An underwater robot's hydraulic tank needs its top, front and rear walls, to hold at least 10 l of oil. Flat plates close the ends and the bottom, and the frame leaves 480 mm across for the tank with its end hatches. From the middle of the underside, with x forward, y left and z up, the fittings sit as follows. On top: (45, −52), (−80, −52), (0, 195) and (80, 66). In front: the return at y 60, z 70, and the suction at y −142, z 84. At the rear: the drain at y 0, z 28. The suction fitting's neck is 39.6 mm, the others' 31.6 mm. Inside pressure can reach 0.5 bar above the water's. Twenty tanks are built a year.

Three walls from one folded sheet leave no weld to leak along the two long top edges. The shell is 3 mm S235, cut by laser with all its holes and folded twice to a channel 220 mm long, 130 mm high and 440 mm wide. It encloses about 12 l, and leaves 20 mm at each end for the end plate and hatch.

The top is the weakest panel. Held along both folds, 214 mm apart, it sees 0.05 × 214²/(2 × 3²) = 127 MPa at 0.5 bar, against a yield of 235.

A 3 mm wall is too thin for port threads, so the six 32 mm holes and the 40 mm suction hole take welded bosses. The folds have a 4 mm inside radius.

The model, in FreeCAD:

```python
"""Tank shell."""

import FreeCAD as App
import Part
from FreeCAD import Vector

MOTOR_AT = (716, -142, 502)
TANK_SIZE = (220, 440, 130)
TANK_T = 3
BEND_RADIUS = 4  # inside the bends
FILTER_AT, SUCTION_AT, DRAIN_Z = (60, 70), (MOTOR_AT[1], 84), 28  # y and z on its front wall; the drain's z on its rear wall
TOP_PORTS = {"Compensator": (45, -52), "Oil thermostat": (-80, -52), "Fill coupling": (0, 195), "Banjo": (80, 66)}  # the banjo takes the pump motor's case drain
PORT_HOLE = 32
SPIGOT_HOLE = 40


def rounded_block(width, length, height, radius):
    """A block on z = 0 with its two long top edges rounded."""
    block = Part.makeBox(width, length, height, Vector(-width / 2, -length / 2, 0))
    edges = [e for e in block.Edges
             if abs(e.CenterOfMass.z - height) < 1e-6 and abs(e.CenterOfMass.y) < 1e-6]
    return block.makeFillet(radius, edges)


def hole(diameter, origin, z_dir):
    """A cutter through the wall whose outer face is at origin, facing z_dir."""
    return Part.makeCylinder(diameter / 2, TANK_T + 2, origin + z_dir, -z_dir)


UP, FRONT, REAR = Vector(0, 0, 1), Vector(1, 0, 0), Vector(-1, 0, 0)

TANK_PORTS = {piece: (Vector(*point, TANK_SIZE[2]), UP) for piece, point in TOP_PORTS.items()}
TANK_PORTS["Check valve"] = (Vector(TANK_SIZE[0] / 2, *FILTER_AT), FRONT)
TANK_PORTS["Drain plug"] = (Vector(-TANK_SIZE[0] / 2, 0, DRAIN_Z), REAR)
TANK_OUTLET = (Vector(TANK_SIZE[0] / 2, *SUCTION_AT), FRONT)

outside = rounded_block(*TANK_SIZE, BEND_RADIUS + TANK_T)
inside = rounded_block(TANK_SIZE[0] - 2 * TANK_T, TANK_SIZE[1], TANK_SIZE[2] - TANK_T, BEND_RADIUS)
shell = outside.cut(inside)

holes = [hole(PORT_HOLE, *port) for port in TANK_PORTS.values()]
holes.append(hole(SPIGOT_HOLE, *TANK_OUTLET))
shell = shell.cut(holes)

result = shell
Part.show(result)
```
